The rod of this air cylinder carries the piston at one end and the customer's load at the other. Datum is the plane where the piston's front face bears on the rod; plus is toward the load.

On the minus side sit, in order, two piston discs with 7 mm bores, up to -4.3 mm, with an O-ring 7 × 1 between them. A sleeve follows, bored 7.1 mm to -10 mm and 6.2 mm to -11.8 mm. An M6 locking nut, 7 mm high, is tightened on it to 4 N m. There is free room down to -21.1 mm.

On the plus side the rod slides in a 10 mm bush and a polyurethane seal with wiper. The cylinder's front face is at +14 mm with the rod out and at +64 mm with it in; the tip must then stand 6 mm proud. The load needs an M6 female thread, 10 mm usable, and a 9 mm spanner must reach the rod even when it is in.

Pull is 412 N at 10 bar, in cardboard dust and unoiled air. 3,000 a year.

Dust and a dry seal ask for a hard, smooth surface that doesn't rust: 420 stainless steel, turned, ground and hard chromed. It is ground to 9.96 mm, and the chrome takes up part of the play in the bush.

The tip is at +70 mm. Its last 4 mm are reduced to 9.6 mm and carry the 9 mm flats. With the rod in, 6 mm stands out, so the flats stay in reach and their edges never enter the seal. A short taper behind them leads the seal on at assembly. The thread is tapped 12 mm deep in a 15 mm drilling.

Behind the shoulder a 6.96 mm shank, 9.5 mm long, centres both discs and the sleeve. The M6 thread is smaller than the shank, so the O-ring slides over it easily. The tail ends at -20 mm, 1.2 mm past the nut.

The weakest section is the 4.6 mm thread relief. The nut's preload of about 3.3 kN gives 200 MPa there; the air's 412 N alone would give 25 MPa.

The part in OpenSCAD (millimetres):

```openscad
// Rod. The shoulder lies on z = 0, the tip is up.

$fn = 96;

STROKE = 50;
EDGE = 0.3;  // broken edge at the shank's end
PLAY = 0.04;  // off the rod, in the piston and in the bush, where the chrome takes half of it (f7)
POINT = 140;  // drills' point angle
CAP = 11.5;
SPIGOT = 1.5;
CAP_HEIGHT = CAP + SPIGOT;
LEAD_IN = 0.5;
ROD = 10;
ROD_OUT = 6;  // retracted
TIP_D = 9.6;
TIP_LENGTH = 4;
TIP_CHAMFER = 0.5;
FLATS = 9;
ROD_THREAD = 6;  // M6 x 1: inside at the tip (ISO 21287), outside at the tail
ROD_CORE = 5;
ROD_SINK = 6.4;
ROD_TAPPED = 12;
ROD_DRILLED = 15;
SHANK_D = 7;  // centres both piston discs and the sleeve
SHANK_LENGTH = 9.5;
TAIL = 20;
RELIEF_D = 4.6;
RELIEF_WIDTH = 1.5;
PAD = 1;
PISTON_FRONT = -CAP_HEIGHT - PAD;
ROD_LENGTH = ROD_OUT + STROKE - PISTON_FRONT;  // shoulder to tip
eps = 0.01;

function point_length(d) = d / 2 / tan(POINT / 2);

// A drilled hole down from z = 0, with its thread and countersink.
module blind_hole(core, drilled, thread, tapped, sink) {
    rotate_extrude() {
        polygon([[0, eps], [0, -drilled - point_length(core)], [core / 2, -drilled], [core / 2, eps]]);
        translate([0, -tapped])
            square([thread / 2, tapped + eps]);
        polygon([[0, eps], [0, -sink / 2], [sink / 2, 0], [sink / 2, eps]]);
    }
}

r = (ROD - PLAY) / 2;
shank = (SHANK_D - PLAY) / 2;
tip = TIP_D / 2;
thread = ROD_THREAD / 2;
neck = ROD_LENGTH - TIP_LENGTH;
relief = -SHANK_LENGTH - RELIEF_WIDTH;

difference() {
    rotate_extrude()
        polygon([
            [0, -TAIL],
            [RELIEF_D / 2, -TAIL],
            [thread, -TAIL + thread - RELIEF_D / 2],
            [thread, relief],
            [RELIEF_D / 2, relief],
            [RELIEF_D / 2, -SHANK_LENGTH],
            [shank - EDGE, -SHANK_LENGTH],
            [shank, -SHANK_LENGTH + LEAD_IN],
            [shank, 0],
            [r, 0],
            [r, neck - LEAD_IN],
            [tip, neck],
            [tip, ROD_LENGTH - TIP_CHAMFER],
            [tip - TIP_CHAMFER, ROD_LENGTH],
            [0, ROD_LENGTH]
        ]);

    for (a = [0, 180])
        rotate(a)
            translate([FLATS / 2, -ROD / 2, neck])
                cube([ROD, ROD, TIP_LENGTH + eps]);

    translate([0, 0, ROD_LENGTH])
        blind_hole(ROD_CORE, ROD_DRILLED, ROD_THREAD, ROD_TAPPED, ROD_SINK);
}
```
